A connector box on a robot's base is shut by a flat steel panel that is taken off for service. The joint between them must keep out dust and splashed water to IP54. Datum: the panel's centre.

- Panel: 430 × 220 mm, corners of 14 mm radius.
- Box rim: its flat face runs from 3 mm outside the panel's outline to 6 mm inside it.
- Four M6 screws at (±120, ±98) mm. Each passes a metal spacer, 10 mm outside and 2 mm high, which sets the gap between panel and box. Under each the box has a flat boss about 18 mm wide.
- Wires and a circuit board pass through the middle, which stays open.
- The seal must stay on the panel when it is drawn off.
- 150 a year are needed.

The spacers fix the gap at 2 mm, so the seal's thickness decides its squeeze. Closed-cell EPDM sponge 3 mm thick is pressed by a third, which follows a painted panel without bowing it between four screws. A solid rubber would need far more force for that. Open cells would let water soak through.

The outline is the panel's own. The band is 8 mm wide: it covers the 6 mm of rim under the panel and has 2 mm over for a box that sits off centre. Round each screw the band swells to a 20 mm disc with a 10 mm hole for the spacer, so no water gets in along the thread.

I have it laser cut from self-adhesive sheet. The glue keeps it on the panel during service, and 150 a year need no cutting die.

CAD program (build123d, mm):

```python
"""Panel gasket. The origin lies 118 mm below the panel's centre, on the glued face; y points up and z toward the box."""

from functools import cache
from build123d import *

BOX_Y = 215
BOX_Z = (8, 228)
BOX_WALL = 6
PANEL_SCREWS = [(y, z) for y in (-120, 120) for z in (BOX_Z[0] + 12, BOX_Z[1] - 12)]
GASKET_T = 3
SPACER_D = 10
AXES = {"x": Vector(1, 0, 0), "y": Vector(0, 1, 0), "z": Vector(0, 0, 1)}
CUT = Mode.SUBTRACT


def across(axis, level):
    return {"x": Plane.YZ.offset(level), "y": Plane.XZ.offset(-level), "z": Plane.XY.offset(level)}[axis[-1]]


def circle(d, *spots):
    with BuildSketch() as sketch:
        with Locations(*(spots or [(0, 0)])):
            Circle(d / 2)
    return sketch.sketch


def outline(points, r=0, inset=0):
    if sum(a[0] * b[1] - a[1] * b[0] for a, b in zip(points, [*points[1:], points[0]])) < 0:
        points = points[::-1]
    with BuildSketch() as sketch:
        Polygon(*points, align=None)
        if r:
            fillet(sketch.vertices(), r)
        if inset:
            offset(amount=-inset)
    return sketch.sketch


def oblong(u0, u1, v0, v1, r=0):
    return outline([(u0, v0), (u1, v0), (u1, v1), (u0, v1)], r)


def pad(sketch, axis, start, end, taper=0, mode=Mode.ADD):
    return extrude(across(axis, start) * sketch, abs(end - start), AXES[axis[-1]] * (1 if end > start else -1), taper=taper, mode=mode)


@cache
def make_panel_gasket():
    with BuildSketch() as window:
        add(oblong(-BOX_Y + BOX_WALL + 2, BOX_Y - BOX_WALL - 2, BOX_Z[0] + BOX_WALL + 2, BOX_Z[1] - BOX_WALL - 2, 7))
        add(circle(20, *PANEL_SCREWS), mode=CUT)
    with BuildPart() as gasket:
        pad(oblong(-BOX_Y, BOX_Y, *BOX_Z, 14), "z", 0, GASKET_T)
        pad(window.sketch, "z", 0, GASKET_T, mode=CUT)
        pad(circle(SPACER_D, *PANEL_SCREWS), "z", 0, GASKET_T, mode=CUT)
    return gasket.part


result = make_panel_gasket()
```
